We need a fixed shaft for three loose gears in a toy gearbox, 5,000 a year.

Datum: the inner face of the right plate, measuring leftwards. That plate is 2 mm thick, with a 1.97 mm hole that must grip the shaft. The left plate spans 30 to 32 mm and has a 2.03 mm hole. Between them sit a 2.5 mm collar and the gears, which have 2.1 mm bores with 2.46 mm mouths. The stack ends at 18.93 mm, on the face of the last gear.

Allow that gear no more than 0.15 mm of drift to the left; a little further and it rides into the motor's pinion. The pinion's end stands only 2.1 mm from this shaft's axis, just beyond the gear's face. All the gears are threaded on from the right end.

The gears turn at up to about 2,200 rpm. In an overload, one pushes sideways with 25 N, 4.8 mm from the datum.

The only unusual demand is a stop where there is almost no room. A pressed collar would need a wall thick enough to grip, and its place would depend on whoever pressed it. So the stop is part of the shaft: a shoulder upset from the wire by cold heading, 3 mm across and 0.6 mm thick, starting 19.08 mm from the datum. It overlaps the gear's 2.46 mm bore mouth all round and stays 0.6 mm clear of the pinion's end.

The rest is 2 mm C45 steel wire, nickelled, 40 mm long. It reaches 4 mm beyond the right plate and 2 mm beyond the left one. Chamfers of 0.3 mm lead both ends into their holes.

Strength is ample: 25 N x 4.8 x 25.2 / 30 = 101 N mm, and over a section modulus of 0.785 mm³ that is 128 MPa.

The part in OpenSCAD (millimetres):

```openscad
/*
Input shaft. Its shoulder keeps the crown gear, the last of the row, from riding into the motor's pinion.

Z runs leftwards from the shaft's right end; the datum, the right plate's inner face, lies at z = 6.
MOTOR_Y, CROWN_Y and INPUT_END are measured leftwards from the car's middle, where the datum lies at -26.
*/

$fn = 96;

SHAFT_D = 2;
SHAFT_CHAMFER = 0.3;
SHAFT_L = 40;
SHOULDER_D = 3;  // on the input shaft, inside the crown gear's ring of teeth
SHOULDER_L = 0.6;
ROW_PLAY = 0.15;  // of a row of three loose gears; its collar is pressed up to a shim of this thickness
MODULE = 0.5;
PROFILE_SHIFT = 0.25;  // in modules, on gears of fewer teeth than UNSHIFTED_TEETH
UNSHIFTED_TEETH = 17;
PINION_TEETH = 9;
CROWN_CLEARANCE = 0.4;
MOTOR_Y = -3.8;

// The pitch radius with the profile shift: the teeth reach one module beyond it.
function mesh_radius(teeth) =
    MODULE * (teeth / 2 + (teeth < UNSHIFTED_TEETH ? PROFILE_SHIFT : 0));

CROWN_Y = MOTOR_Y - mesh_radius(PINION_TEETH) - MODULE - CROWN_CLEARANCE;  // the roots of its teeth clear the pinion's tips
INPUT_END = -32;

module rod(length) {
    r = SHAFT_D / 2;
    c = SHAFT_CHAMFER;
    rotate_extrude()
        polygon([
            [0, 0], [r - c, 0], [r, c],
            [r, length - c], [r - c, length], [0, length]
        ]);
}

SHOULDER_AT = CROWN_Y + ROW_PLAY - INPUT_END;  // from the input shaft's right end

union() {
    rod(SHAFT_L);
    translate([0, 0, SHOULDER_AT])
        cylinder(d = SHOULDER_D, h = SHOULDER_L);
}
```
